- Hinge pin for the squeeze lever of a kitchen cream dispenser.
- It passes through two lever cheeks, each 1.7 mm thick and 22 mm apart over their outer faces, with an 18 mm wide lug between them. All holes are 3 mm.
- Datum: the outer face of the first cheek.
- The lever swings about 10° at each squeeze. A hard grip puts up to 650 N across the pin, shared by both cheeks.
- It is fitted once, after the lever is in place, and never taken out. It must not work loose.
- Fingers and cloths pass over both ends.
- Wet use and a commercial dishwasher.
- Need: 50,000 a year.

Because the pin never comes out, a rivet does the job with no thread to loosen. It is cold-headed from 304 wire, which is ductile enough to roll over and bears the dishwasher.

The 2.9 mm shank turns freely in 3 mm holes. In double shear 650 N gives 650 / (2 × 6.6) = 49 MPa.

The far end is hollow, 1.8 mm across and 1.8 mm deep, so it rolls outward under a light blow that doesn't squeeze the cheeks onto the lug. The hollow reaches only 1.1 mm into the 1.7 mm cheek, which leaves the shank solid where it is sheared.

Both heads are 4 mm across and 0.7 mm high, with edges rounded to 0.5 mm so that they don't catch skin or cloth.

The model, in FreeCAD:

```python
"""Pivot pin. Semi-tubular rivet, with its hollow end rolled over."""

import FreeCAD as App
import Part
from FreeCAD import Vector

lever_w = 22
pin_d = 2.9
pin_head_d = 4
pin_head_h = 0.7
pin_hollow_d = 1.8
pin_hollow_l = 1.8


def half_section(*points):
    """The face that a round piece is revolved from; a point is (diameter, height)."""
    corners = [Vector(d / 2, 0, z) for d, z in points]
    return Part.Face(Part.makePolygon(corners + corners[:1]))


end = lever_w + pin_head_h
pin = half_section(
    (0, -pin_head_h), (pin_head_d, -pin_head_h), (pin_head_d, 0), (pin_d, 0), (pin_d, lever_w), (pin_head_d, lever_w),
    (pin_head_d, end), (pin_hollow_d, end), (pin_hollow_d, end - pin_hollow_l), (0, end - pin_hollow_l)
).revolve(Vector(0, 0, 0), Vector(0, 0, 1), 360)

end_edges = [
    e for e in pin.Edges
    if isinstance(e.Curve, Part.Circle)
    and min(abs(e.Curve.Center.z + pin_head_h), abs(e.Curve.Center.z - end)) < 1e-6
]
pin = pin.makeFillet(0.5, end_edges)

result = pin
Part.show(result)
```
